A drone's outer wings plug onto its centre wing. This rib closes the outer wing's inner end and holds the parts that meet there. 600 a year.

Positions run back from the leading edge, and heights are above the chord line.
- Skins: 295 mm chord, a cambered section 38 mm deep inside, 1.1 mm walls.
- Wing spar: round tube, 28 mm, at 118 mm, 7.3 mm high.
- Joiner: square tube, 20 mm, its corners rounded to 1.5 mm, at 90 mm, 11.4 mm high. It crosses the rib 2.2° off square.
- Second joiner: round, 10 mm, at 200 mm, 6.4 mm high.
- Electrical plug: body 28 x 14 mm, at 158 mm, 6.9 mm high.
- The rib has 2.5 mm of length along the span.
- In a 3 g pull-up it passes 250 N vertically between joiner and spar.
- With the wing off, the rib is open to rain and knocks.

This rib is a load path and an outside face at once. I mill it from 2 mm phenolic laminate, which stands rain and bearing loads better than plywood and fits the 2.5 mm available. A laser would char the edges that are bonded, and the burning resin gives off harmful fumes. A 2 mm cutter leaves 1 mm radii in the corners of the joiner's hole, which clear the tube's 1.5 mm corners.

The outline follows the skins' inside with a 0.19 mm bond gap and stops at 88% of the chord.

The spar and the square joiner come close: their holes are only 3.9 mm apart. The 250 N crosses there over the rib's full height of about 38 mm, so the average shear is 250 / 76 = 3.3 MPa. More than 4 mm of material remains above and below the spar.

The spar's hole is 0.1 mm over size for adhesive. The joiner's is 20.1 mm wide but 20.25 mm high, because the tube passes at 2.2°. The round joiner has 0.24 mm of play for bonding in a jig. The plug's opening is 28.2 x 14.3 mm.

CAD program (CadQuery, mm):

```python
"""Root rib. In the code x is the distance out from the outer wing's root, and y runs forward from the leading edge, so positions behind it are negative. The solid itself has y along its first axis, the height above the chord line along its second and the span along its third."""

import math
import cadquery as cq

BOND = 0.05  # bond line between machined or cut faces
SKIN_BOND = 0.19  # bond line on the free side of a formed skin
THIN_PLATE = 2
DIHEDRAL = 2.2
ROOT_CHORD = 295
THICKNESS, CAMBER = 0.13, 0.025  # four-digit section, highest at 40%
SKIN = 1.1
PANEL, TIP_CHORD, TIP_SWEEP, ROOT_GAP = 1166, 150, 60, 1.3
MAIN_SPAR = (-90, 11.5)
JOINER = 20
REAR_SPAR = (-200, 6.5)
PEG_D = 10
PANEL_SPAR_Y, PANEL_SPAR_D, PANEL_SPAR = -118, (28, 12), 1156  # tapered carbon tube
PANEL_RIBS = (0.5, 98, 196, 470, 660, 1000, 1150)
WING_PLUG, WING_PLUG_SIZE = (-158, 7), (24, 10)
SIDES = (1, -1)


def eased(rows, at):
    """The row at this station, on curves that pass through the given rows and never overshoot them."""
    rows = sorted(rows)
    rates = [[(v - u) / (b[0] - a[0]) for u, v in zip(a, b)] for a, b in zip(rows, rows[1:])]
    slopes = [rates[0], *([2 * p * q / (p + q) if p * q > 0 else 0 for p, q in zip(a, b)] for a, b in zip(rates, rates[1:])), rates[-1]]
    k = max(0, min(len(rows) - 2, sum(r[0] <= at for r in rows) - 1))
    h = rows[k + 1][0] - rows[k][0]
    t = (at - rows[k][0]) / h
    return [(1 + 2 * t) * (1 - t) ** 2 * a + t * (1 - t) ** 2 * h * p + t * t * (3 - 2 * t) * b + t * t * (t - 1) * h * q for a, b, p, q in zip(rows[k], rows[k + 1], slopes[k], slopes[k + 1])]


def foil(nose, chord, thick, depth=0, camber=0, wall=SKIN):
    """Points (y, height) of one side of a four-digit section, so far under its surface. The camber is negative for the lower side."""
    core, points = chord - 2 * wall, []
    for k in range(21):
        u = 1 - math.cos(math.pi * k / 40)
        half = 5 * thick * (0.2969 * math.sqrt(u) - 0.126 * u - 0.3516 * u ** 2 + 0.2843 * u ** 3 - 0.1036 * u ** 4)
        mean = camber * core * (1 - ((u - 0.4) / (0.4 if u < 0.4 else 0.6)) ** 2)
        points.append(cq.Vector(nose - wall - core * u, half + mean + 0.5 * u))
    normals = [cq.Vector(1, 0), *(cq.Vector((b - a).y, -(b - a).x).normalized() for a, b in zip(points, points[2:])), cq.Vector(-1, 1)]
    return [((p + n * (wall - depth)).x, (p + n * (wall - depth)).y) for p, n in zip(points, normals)]


def wing_foil(x, side, depth=0):
    """The wing's upper (1) or lower (-1) side, so far out from an outer wing's root."""
    chord = ROOT_CHORD + (TIP_CHORD - ROOT_CHORD) * x / PANEL
    return foil(-TIP_SWEEP * x / PANEL, chord, THICKNESS * (chord - 2 * SKIN), depth, side * CAMBER)


def height(points, y):
    return eased(points, y)[1]


def mid_height(x, y):
    return (height(wing_foil(x, 1), y) - height(wing_foil(x, -1), y)) / 2


def rib_plate(upper, lower, thick, front=0.025, rear=0.88):
    """A plain rib between the two sides of a section, from one part of its chord to another."""
    ends = [upper[0][0] + share * (upper[-1][0] - upper[0][0]) for share in (front, rear)]
    under = [(y, -z) for y, z in reversed(lower)]
    length = cq.Workplane("XY").center(sum(ends) / 2, 0).rect(ends[0] - ends[1], 100).extrude(thick)
    return (
        cq.Workplane("XY")
        .spline(upper, parameters=list(range(len(upper))))
        .lineTo(*under[0])
        .spline(under, parameters=list(range(len(under))))
        .close()
        .extrude(thick)
        .intersect(length)
    )


def panel_spar_at(x):
    """Height and diameter of the tapered spar."""
    share = x / PANEL_SPAR
    return mid_height(0, PANEL_SPAR_Y) * (1 - share) + mid_height(PANEL_SPAR, PANEL_SPAR_Y) * share, PANEL_SPAR_D[0] * (1 - share) + PANEL_SPAR_D[1] * share


def in_panel(x, at):
    """Where a line that runs level in the centre wing crosses this station."""
    return at[0], at[1] / math.cos(math.radians(DIHEDRAL)) - (x + ROOT_GAP) * math.tan(math.radians(DIHEDRAL))


x, thick = PANEL_RIBS[0], THIN_PLATE
middle = x + thick / 2

plug = (
    cq.Workplane("XY")
    .center(*in_panel(middle, WING_PLUG))
    .rect(WING_PLUG_SIZE[0] + 4.2, WING_PLUG_SIZE[1] + 4.3)
    .extrude(thick)
    .edges("|Z")
    .fillet(2)
)

upper, lower = (wing_foil(x + thick, side, SKIN + SKIN_BOND) for side in SIDES)
rib = (
    rib_plate(upper, lower, thick)
    .moveTo(PANEL_SPAR_Y, panel_spar_at(middle)[0])
    .circle(panel_spar_at(x)[1] / 2 + BOND)
    .cutBlind(thick)
    .moveTo(*in_panel(middle, MAIN_SPAR))
    .rect(JOINER + 2 * BOND, JOINER + 0.25)
    .cutBlind(thick)
    .moveTo(*in_panel(middle, REAR_SPAR))
    .circle(PEG_D / 2 + 0.12)
    .cutBlind(thick)
    .cut(plug)
)

result = rib
```
